The case of a bench heater is a closed sleeve, and this part is its roof, both side walls, and the top and side members of a 14 mm wide front frame. A floor sheet 317 mm wide and 1.5 mm thick closes it below and brings the frame's bottom member; strips that line the front opening take up the innermost 3 mm of the frame; and a chassis whose rear panel measures 316.4 x 166.4 mm slides in until that panel is 320 mm behind the front. Three M5 screws hold the chassis through the roof, 310 mm behind the front at 0 and ±111 mm from the middle, and each wall takes a lifting handle on two M4 screws, 112 and 208 mm behind the front and 119 mm above the underside. One handle may carry 200 N, flux fumes and splashes reach the outside, and 200 are needed a year.

One folded sheet gives roof, walls and three frame members without a joint along the top edges. I use 1.52 mm stainless 304, laser cut and bent at an inside radius of one thickness. It resists flux and splashes bare, while zinc would burn off at the welds.

The walls stand 317 mm apart inside, which leaves the chassis 0.3 mm on each side. They stop 0.76 mm above the underside, half the floor's thickness, so wall and floor form an open corner for the weld.

The three front lips are mitred at 45°, each 0.15 mm short of the mitre. Along the opening they end 11 mm from the outer face and leave 3 mm for the lining strips.

With 200 N on one handle, each M4 screw presses on its hole with 100 / (4 x 1.52) = 16 MPa. How far the wall bends there is to be tested.

CAD program (CadQuery, mm):

```python
"""Cover."""

import math

import cadquery as cq

CLEAR = {3: 3.4, 4: 4.5, 5: 5.5, 6: 6.6}  # ISO 273 medium
T = 1.52  # all sheet, 16 gauge; bent at an inside radius of T
R = 2 * T  # outside radius of a bend
SEAM = 0.15  # each flange stops so far short of a mitre
CASE_W, CASE_D, CASE_H = 320, 320, 170
FRAME_W = 14
FOOT_H = 12
CASE_SCREW_Y, CASE_SCREW_XS = 310, (-111, 0, 111)
HANDLE_Z = 125.5  # its lower rim, above the bench; the case stands FOOT_H higher, on feet
HANDLE_PITCH, HANDLE_SCREW_UP = 96, 5.5
SIDES = (1, -1)


def frame_lip(length):
    """One side of the front frame, folded in from the sheet and mitred: x along it, y back, z inward from the outer face."""
    half = length / 2 - R - SEAM
    rise = FRAME_W - R - 0.6
    notch = length / 2 - FRAME_W  # takes the reveal's turned edge
    leg = (
        cq.Workplane("XZ")
        .polyline([
            (-half, R),
            (half, R),
            (half - rise, R + rise),
            (notch, R + rise),
            (notch, FRAME_W - R),
            (-notch, FRAME_W - R),
            (-notch, R + rise),
            (rise - half, R + rise),
        ])
        .close()
        .extrude(-T)
    )
    outer_mid = R - R * math.sqrt(0.5)
    inner_mid = R - (R - T) * math.sqrt(0.5)
    bend = (
        cq.Workplane("YZ")
        .moveTo(R, 0)
        .threePointArc((outer_mid, outer_mid), (0, R))
        .lineTo(T, R)
        .threePointArc((inner_mid, inner_mid), (R, T))
        .close()
        .extrude(half, both=True)  # the corner reliefs are filled by the weld
    )
    return leg.union(bend)


# top and side walls, bent from one sheet
cover = (
    cq.Workplane("XZ", origin=(0, R, 0))
    .moveTo(-CASE_W / 2, T / 2)  # half laps the base for a corner weld
    .vLineTo(CASE_H - R)
    .tangentArcPoint((R, R))
    .hLineTo(CASE_W / 2 - R)
    .tangentArcPoint((R, -R))
    .vLineTo(T / 2)
    .hLine(-T)
    .vLineTo(CASE_H - R)
    .tangentArcPoint((T - R, R - T))
    .hLineTo(R - CASE_W / 2)
    .tangentArcPoint((T - R, T - R))
    .vLineTo(T / 2)
    .close()
    .extrude(R - CASE_D)
)

# front frame
top = cq.Plane(origin=(0, 0, CASE_H), xDir=(-1, 0, 0), normal=(0, 0, -1))
cover = cover.union(frame_lip(CASE_W).val().moved(top.location))
for s in SIDES:
    side = cq.Plane(origin=(s * CASE_W / 2, 0, CASE_H / 2), xDir=(0, 0, s), normal=(-s, 0, 0))
    cover = cover.union(frame_lip(CASE_H).val().moved(side.location))

# case screws
cover = cover.cut(
    cq.Workplane("XY", origin=(0, 0, CASE_H - 2 * T))
    .pushPoints([(x, CASE_SCREW_Y) for x in CASE_SCREW_XS])
    .circle(CLEAR[5] / 2)
    .extrude(3 * T)
)

# handle screws, through both walls
cover = cover.cut(
    cq.Workplane("YZ", origin=(0, CASE_D / 2, HANDLE_Z + HANDLE_SCREW_UP - FOOT_H))
    .rarray(HANDLE_PITCH, 1, 2, 1)
    .circle(CLEAR[4] / 2)
    .extrude(CASE_W, both=True)
)

result = cover
```
